An M4 screw fixes a tilting forearm support to a plastic runner on each side of an exercise machine, 1,600 places a year. The screw must be fully tight, yet the runner must turn freely and stay lightly sprung, so a spacer is needed between them.

Outward from the support's steel wall come 0.6 mm of air, the runner, 7.9 mm thick with a 6 mm bore, and a curved spring washer, 13 mm across with a 6.2 mm bore, which should work at 0.7 mm height. The runner slides in a steel arm, and its 1.5 mm flange bears on the arm's outer face, 7 mm from the wall, so the spring can't close the 0.6 mm. The wall is painted, and its screw hole is 4.3 mm. About 150 N acts across the axis in a spasm. The joint rocks slowly for thousands of hours without grease and is wiped with disinfectant.

The length is what matters: 0.6 + 7.9 + 0.7 = 9.2 mm from the wall to the underside of a flange. The screw then clamps metal on metal, provided that the support is masked in a 7 mm circle round the hole before it is painted, since the play round the screw lets the sleeve sit up to 0.25 mm off the hole's centre; paint under the sleeve would creep, and the screw would lose its grip. The spring keeps its 0.7 mm as long as the sleeve doesn't yield, so the screw is tightened to 1.5 N m and no further.

The outside is 5.94 mm, 0.06 mm under the runner's bore, and is the surface on which the support tilts. The bore is 4.2 mm for the M4 screw. That leaves a wall of about 0.9 mm, so the end that bears on the support has little area. I chamfer it by only 0.1 mm to keep a ring of about 11 mm² round the wall's screw hole. At 1.5 N m the screw pulls with about 1.9 kN, which puts about 170 MPa on that ring; 303 yields at about 240 MPa. The flange is 13 mm across, to cover the spring washer, and 1.8 mm thick.

I turn it from 303 stainless bar in two chuckings. It needs no coating, which would rub off in the joint and change the fit.

The model, in FreeCAD:

```python
"""Slide sleeve."""

import FreeCAD as App
import Part
from FreeCAD import Vector

ARM_T = 4
ARM_IN = 70
ARM_OUT = ARM_IN + ARM_T
TRAY_HALF = 67
SHOE_FLANGE = 1.5
SHOE_BORE = 6
SPRING_GAP = 0.7
SLEEVE_FLANGE = (13, 1.8)
SLEEVE_EDGE = 0.3
SLIDE_SLEEVE = (SHOE_BORE - 0.06, 4.2, ARM_OUT + SHOE_FLANGE + SPRING_GAP - TRAY_HALF, 0.1)  # outside, bore, length, chamfer of the end that bears on the support's wall


def sleeve(outside, bore, length, edge):
    """A flanged sleeve that a screw clamps: z = 0 under the flange."""
    flange = Part.makeCylinder(SLEEVE_FLANGE[0] / 2, SLEEVE_FLANGE[1])
    shank = Part.makeCylinder(outside / 2, length, Vector(0, 0, -length))
    part = flange.fuse(shank).removeSplitter()
    part = part.makeChamfer(edge, [min(part.Edges, key=lambda e: e.CenterOfMass.z)])
    part = part.makeChamfer(SLEEVE_EDGE, [max(part.Edges, key=lambda e: e.CenterOfMass.z)])
    hole = Part.makeCylinder(bore / 2, length + SLEEVE_FLANGE[1] + 2, Vector(0, 0, -length - 1))
    return part.cut(hole)


result = sleeve(*SLIDE_SLEEVE)
Part.show(result)
```
